Upright shaft between a gear wheel in a dry housing and an impeller in pool water. Heights are from the underside of the lower bearing.

- Gear wheel: +15.5 to +21.5, bore 6 mm with a flat 2.4 mm from the axis, pushed on from above.
- Upper bearing 8 x 16 x 5 mm: +9.5 to +14.5. Lower bearing 7 x 14 x 5 mm: 0 to +5. The shaft comes down into the lower one with the upper one already on it.
- Rubber lip seal for a 6 mm shaft: −8.7 to −1.7, pushed on after both bearings, from below. Its lips must not be cut.
- Impeller: −26 to −9.7, held by an M2.5 screw from below. Its bore, from −20.5 to −12, is 5 mm with a flat 2 mm from the axis; above that the hole is 6.2 mm wide.

It turns at 2,370 rpm with 0.056 N m, and 0.12 N m when the pump jams. The lower end stands in chlorinated water for good. 50,000 a year.

The order of fitting sets the steps. From the impeller up, the diameters are 5, 6, 7 and 8 mm, so each seat passes freely through the bearing above it. The 8 mm step is to rest on the lower bearing, and a 9.5 mm collar, 1 mm thick, sits between the upper bearing and the gear wheel. The bearing's rounded corner takes at least 0.15 mm of the step's face. With the 0.3 mm chamfer of the other edges this face would be only 0.2 mm wide and would hardly bear, so the step's chamfer is 0.1 mm: that leaves a 0.4 mm face, of which up to 0.25 mm bears.

Stainless steel 316 resists the chlorine, but untreated, at about 200 HV, it is too soft for the seal's track: handbooks ask 45 HRC, about 450 HV, and grit under the lip would groove it and let water into the dry housing. So the shaft is case-hardened at low temperature, to about 1,000 HV at the surface and about 0.02 mm deep, which keeps its resistance to chlorine. This comes after grinding, which would cut so thin a layer away. The shaft is 42 mm long and turned in one chucking; then the two flats are milled. The seal's track and both journals are ground, the journals 0.008 mm oversize for a light press fit. A grinding wheel can't reach into a sharp corner, and the metal it left there could keep a bearing off its shoulder; so each journal ends in a relief groove, 0.5 mm wide and 0.1 mm deep, at the 8 mm step and at the collar.

The 5 mm end clears the seal's lips, and a 20° cone then spreads them onto the 6 mm track.

The weakest place is the impeller's end, with its M2.5 thread 7 mm deep. At 0.12 N m the bored 5 mm section sees about 5 MPa before the flat's share; 0.75 mm of metal remains between flat and thread.

The model, in CadQuery:

```python
"""Pump shaft, upright on z with the impeller's end down; the underside of the lower bearing lies at z = 195."""

import math
import cadquery as cq

SHAFT_D, SHAFT_END, SHAFT_FLAT, SHAFT_COLLAR, JOURNAL_FIT = 6, 174.5, 2.4, 9.5, 0.008  # the journals are ground to m5
NOSE_D, NOSE_FLAT, NOSE_SCREW, NOSE_CONE = 5, 2, 2.5, 20  # the impeller's end passes through the seal without touching its lip
LOW_BEARING_Z, LOW_BEARING, TOP_BEARING_Z, TOP_BEARING = 195, (7, 14, 5), 204.5, (8, 16, 5)  # 687 and 688
BEARING_BOSS_TOP = TOP_BEARING_Z + TOP_BEARING[2]
GEAR_Z = BEARING_BOSS_TOP + 1
GEAR_W = 6
IMPELLER_TOP = 185.3


def tan(degrees):
    return math.tan(math.radians(degrees))


SHAFT_TOP, NOSE_END = GEAR_Z + GEAR_W, IMPELLER_TOP - 2.3
TRACK_START = NOSE_END + (SHAFT_D - NOSE_D) / 2 / tan(NOSE_CONE)
# Diameter, start and end of the seal's track and the two journals, which are ground before the shaft is case-hardened
SHAFT_SEATS = [
    (SHAFT_D, TRACK_START, LOW_BEARING_Z - 1),
    (LOW_BEARING[0] + JOURNAL_FIT, LOW_BEARING_Z - 1, LOW_BEARING_Z + LOW_BEARING[2]),
    (TOP_BEARING[0] + JOURNAL_FIT, LOW_BEARING_Z + LOW_BEARING[2], BEARING_BOSS_TOP),
]
SHAFT_FLATS = [(SHAFT_END, NOSE_END, NOSE_FLAT), (GEAR_Z, SHAFT_TOP, SHAFT_FLAT)]
SHAFT_CHAMFER, SHAFT_TAP, SHAFT_DRILL, NOSE_TAP_DRILL = 0.3, 7, 10, 2.05
STEP_CHAMFER = 0.1  # leaves the 8 mm step a face that rests on the lower bearing
RELIEF_W, RELIEF_T = 0.5, 0.1  # groove for the grinding wheel's edge, at the shoulder of each journal

edge, nose, bore = SHAFT_CHAMFER, NOSE_D / 2, NOSE_TAP_DRILL / 2
profile = [(0, SHAFT_END + SHAFT_DRILL), (bore, SHAFT_END + SHAFT_DRILL - 0.6), (bore, SHAFT_END + SHAFT_TAP), (NOSE_SCREW / 2, SHAFT_END + SHAFT_TAP), (NOSE_SCREW / 2, SHAFT_END)]  # M2.5
profile += [(nose - edge, SHAFT_END), (nose, SHAFT_END + edge), (nose, NOSE_END)]
for d, start, end in SHAFT_SEATS:
    if d > SHAFT_D:
        lead = edge if start < LOW_BEARING_Z else STEP_CHAMFER
        profile += [(d / 2 - lead, start), (d / 2, start + lead), (d / 2, end - RELIEF_W), (d / 2 - RELIEF_T, end - RELIEF_W), (d / 2 - RELIEF_T, end)]
    else:
        profile += [(d / 2, start), (d / 2, end)]
profile += [(SHAFT_COLLAR / 2, BEARING_BOSS_TOP), (SHAFT_COLLAR / 2, GEAR_Z), (SHAFT_D / 2, GEAR_Z), (SHAFT_D / 2, SHAFT_TOP - edge), (SHAFT_D / 2 - edge, SHAFT_TOP), (0, SHAFT_TOP)]

shaft = cq.Workplane("XZ").polyline(profile).close().revolve(360, (0, 0), (0, 1))
for start, end, flat in SHAFT_FLATS:
    shaft = shaft.cut(
        cq.Workplane("XY", origin=(flat, 0, start)).box(4, 10, end - start, centered=(False, True, False))
    )

result = shaft
```
